Two identical stops, one near each end of a robot's 25 mm vertical shaft, keep it from running out of its nuts. Measured from the tool end, the tool takes the first 33 mm, a groove for a round-wire snap ring lies at 36 mm, and at the top of the working range the nut's face is at 47 mm. The other groove is 3 mm from the shaft's far end. The snap ring's 2 mm wire stands 1 mm out of the shaft. The lower stop may enter a 46 mm hole in a cover. Each must take 1.8 kN along the shaft, pushing toward the shaft's end, and come off for service. That makes 4,000 a year.

Friction alone should not be trusted with 1.8 kN, so the ring clamps the shaft and also rests on the snap ring. I turn it from 303 stainless, which cuts freely and stays clean beside the tool, then mill the slit and the screw seat.

It is 40 mm across and 10 mm high, so at the top of the range it still clears the nut by 4 mm. From the outward face a 27.1 mm recess encloses the snap ring with 0.05 mm of play and stops it springing out of its groove. A 45° cone at the bottom of the recess carries the push onto the wire.

A 1.5 mm slit and one M4 screw close the ring. The screw head's outer corner lies 22.4 mm from the axis, just inside the cover's 46 mm hole.

The part in OpenSCAD (millimetres):

```openscad
// Limit ring. z = 0 is its face toward the nuts; z runs to the outward face, toward the nearer end of the shaft.

$fn = 180;
eps = 0.01;

LEAD_IN = 0.5;  // chamfer of the bore, the recess and the outer edges
SLIT = 1.5;
SHAFT_D = 25;
RING_D = 40;
RING_H = 10;
SNAP_WIRE = 2;
SNAP_DEPTH = 3;
SNAP_PLAY = 0.05;
CLAMP_SCREW = 4;
CLAMP_CLEAR = 4.5;
CLAMP_HEAD_D = 7.5;

r = SHAFT_D / 2;
outer = RING_D;
height = RING_H;
c = LEAD_IN;

// How far from the axis a clamp ring's screw lies, and how far from the slit its head bears.
x = (SHAFT_D + outer) / 4 + 0.25;
head = CLAMP_SCREW + 2;

// A limit ring's recess, from its outer face: it hoops the snap ring in its groove, and bears on it by a cone of 45 degrees.
hoop = SNAP_WIRE / 2 + SNAP_PLAY;
cone = RING_H - SNAP_DEPTH - SNAP_WIRE / sqrt(2);
mouth = [
    [r + hoop + c, height],
    [r + hoop, height - c],
    [r + hoop, cone + hoop],
    [r, cone]
];

module turned_ring() {
    rotate_extrude()
        polygon(concat(mouth, [
            [r, c],
            [r + c, 0],
            [outer / 2 - c, 0],
            [outer / 2, c],
            [outer / 2, height - c],
            [outer / 2 - c, height]
        ]));
}

// The clamp screw's hole along +y: thread, clearance and head, with the slit at y = 0.
module clamp_hole() {
    rotate([-90, 0, 0]) {
        translate([0, 0, head])
            cylinder(d = CLAMP_HEAD_D, h = outer);
        cylinder(d = CLAMP_CLEAR, h = head + eps);
        translate([0, 0, head - outer])
            cylinder(d = CLAMP_SCREW, h = outer);
    }
}

difference() {
    turned_ring();
    translate([0, -SLIT / 2, -eps])
        cube([outer, SLIT, height + 2 * eps]);
    translate([x, 0, height / 2])
        clamp_hole();
}
```
